Three satellite antennas stand on short masts above a drone's arms. Each mast needs a foot on the arm, 300 a year in all.

The arm is level there, with a bare aluminium sleeve 36 mm in diameter and 32 mm long; the foot can slide on from one end before the hub is built. The mast's foot is 12 mm across and bears 29 mm above the sleeve's axis, and the antenna sits 31 mm above that. An M6 stud, 8.4 mm long, points down from it. Mast and antenna together weigh under 100 g, and a hard landing loads them at 2.5 g.

The antenna holds a compass, so keep iron away from it as far as you can. The foot must not mark or weaken the sleeve, and it should turn for levelling until it's tightened. Expect sun and drizzle.

The load is small, under 2.5 N on landing, so grip and a sound thread decide the shape. A split ring in printed PA12 holds the sleeve without drilling it, isn't magnetic, and needs no mould for 300 a year.

The ring is bored 36 mm, with a 3 mm wall and 14 mm of width. A 1.5 mm slit runs through an ear at its side, where one M3 screw draws it shut. Until then it turns freely. Having the ear at the side leaves the top clear for the mast, and keeps the screw and nut 50 mm below the antenna. Both are A2 stainless, since plain steel would rust in the drizzle, and A2 is barely magnetic too.

On top, a 13.5 mm boss rises to 29 mm above the axis, a little wider than the mast's foot. Its 8 mm hole is 9 mm deep, for a heat-set brass M6 insert 8 mm long, since the stud would strip a thread cut in nylon. The stud ends 0.6 mm short of the bottom, and 2 mm of nylon remains between hole and sleeve.

The usual M6 insert wants those 8 mm: in 7 mm it would push up molten nylon and strain the boss. Round the hole the boss keeps a wall of 2.75 mm, ample for this load.

CAD program (CadQuery, mm):

```python
"""Mast clamp."""

import cadquery as cq

CLEAR = {3: 3.4, 4: 4.5, 5: 5.5}  # clearance holes, ISO 273
INSERT_LENGTH = 8
FIXED_SLEEVE = 36
RING_CLAMP = 42
MAST_CLAMP_WIDTH = 14
RING_EAR = 24.5
EAR_THICK, EAR_RADIUS, CLAMP_SLIT = 11, 4.5, 1.5
MAST_FOOT = 29


def ring_clamp(width):
    ring = cq.Workplane("YZ").circle(RING_CLAMP / 2).extrude(width / 2, both=True)
    ear = (
        cq.Workplane("XY")
        .center(0, -RING_EAR + EAR_RADIUS)
        .slot2D(4 * EAR_RADIUS, 2 * EAR_RADIUS, 90)
        .extrude(EAR_THICK / 2, both=True)
    )
    screw = (
        cq.Workplane("XY")
        .center(0, -RING_EAR)
        .circle(CLEAR[3] / 2)  # screw and nut in A2 stainless
        .extrude(EAR_THICK, both=True)
    )
    slit = cq.Workplane("XY").center(0, -RING_EAR).box(width, RING_CLAMP / 2, CLAMP_SLIT)
    bore = cq.Workplane("YZ").circle(FIXED_SLEEVE / 2).extrude(width / 2, both=True)
    return ring.union(ear).cut(screw).cut(slit).cut(bore)


foot = cq.Workplane("XY", origin=(0, 0, MAST_FOOT))
boss = foot.circle(MAST_CLAMP_WIDTH / 2 - 0.25).extrude(-(MAST_FOOT - FIXED_SLEEVE / 2 - 0.5))
pocket = foot.circle(8 / 2).extrude(-(INSERT_LENGTH + 1))  # heat-set insert M6

result = ring_clamp(MAST_CLAMP_WIDTH).union(boss).cut(pocket)
```
